A motor controller rides on top of each round carbon arm of a spraying drone. It needs a seat that grips the arm without drilling it.

- Datum: the tube's axis, below the centre of the controller's screws; x along the tube, z up.
- Tube: 45 mm outside, carbon, not to be crushed locally.
- Controller: 0.26 kg, 58 mm wide, flat underside at z = 26 mm. M3 threads at x ±12, y ±28.5 mm.
- A 20 mm plug goes from the controller into the tube at x = −43 mm; keep clear of it.
- Vibration from a rotor at 2500 to 3600 rpm; rain and pesticide mist.
- It must slide along the tube for setting, then hold by hand-tool tightening.
- 4000 a year.

The shape is the same all along the tube, so it is an extrusion: one 6063 section, sawn to 38 mm, slit, drilled and anodised. At 4000 a year the die costs little per piece, and a moulded clamp would creep and lose its grip.

The section is a ring 2.2 mm thick round the tube, which spreads the clamping over the whole circumference. A solid neck 30 mm wide carries a platform 66 mm wide and 2.8 mm thick. Its wings leave room for the controller's screw heads underneath.

Below, a 2 mm slit parts two ears. Two M3 screws at x ±10 mm draw them together. One ear is drilled, the other is 5.5 mm thick and tapped, so no loose nuts are needed. The screws lie at z = −28.6 mm, where their heads just clear the ring.

At 38 mm long, the saddle reaches x = −19 mm and stays 14 mm clear of the plug.

CAD program (OpenSCAD, mm):

```openscad
// Controller saddle.

$fn = 96;
eps = 0.01;

SIDES = [1, -1];  // left, right
CLEAR_M3 = 3.4;
TAP_M3 = 3;
TUBE_D = 45;
MOUNT_RING = 2.5;
ESC_Z = 26;
SADDLE_L = 38;
SADDLE_W = 66;
ESC_SCREW = [12, 28.5];

SADDLE_T = 2.8;
SADDLE_SLIT = 2;
SADDLE_EARS = [4.5, -6.5, -32.5];  // head's side, tapped side, bottom
SADDLE_SCREW = [10, -28.6];

head = SADDLE_EARS[0];
tapped = SADDLE_EARS[1];
bottom = SADDLE_EARS[2];

// Directions of the bores
DOWN = [180, 0, 0];
TO_BACK = [-90, 0, 0];   // +Y
TO_FRONT = [90, 0, 0];   // -Y

// A round hole from a point on the surface, along the turned z axis.
module bore(at, along, d, depth) {
    translate(at) rotate(along) translate([0, 0, -0.6])
        cylinder(d = d, h = depth + 0.6);
}

// An outline with rounded corners, inner and outer.
module rounded(radius) {
    offset(r = -radius) offset(delta = radius)
        offset(r = radius) offset(delta = -radius)
            children();
}

module saddle_section() {
    top = ESC_Z;
    half = [
        [SADDLE_W / 2, top],
        [SADDLE_W / 2, top - SADDLE_T],
        [15, top - SADDLE_T],
        [15, 15]
    ];
    difference() {
        union() {
            circle(r = TUBE_D / 2 + MOUNT_RING - 0.3, $fn = 192);
            rounded(0.6)
                polygon(concat(half, [for (i = [3:-1:0]) [-half[i][0], half[i][1]]]));
            rounded(0.6)
                polygon([[head, -20], [head, bottom], [tapped, bottom], [tapped, -20]]);
        }
        circle(d = TUBE_D, $fn = 192);
    }
}

// Threads are drawn at their major diameter.
module saddle_bores() {
    x = SADDLE_SCREW[0];
    z = SADDLE_SCREW[1];
    for (s = SIDES) {
        bore([s * x, head, z], TO_FRONT, CLEAR_M3, head - 0.5);
        bore([s * x, tapped, z], TO_BACK, TAP_M3, -tapped - 0.5);
    }
    for (a = SIDES, b = SIDES)
        bore([a * ESC_SCREW[0], b * ESC_SCREW[1], ESC_Z], DOWN, CLEAR_M3, 4);
}

difference() {
    rotate([90, 0, 90])
        linear_extrude(height = SADDLE_L, center = true)
            saddle_section();
    translate([-SADDLE_L, -SADDLE_SLIT / 2, bottom - eps])
        cube([2 * SADDLE_L, SADDLE_SLIT, -bottom + eps]);
    saddle_bores();
}
```
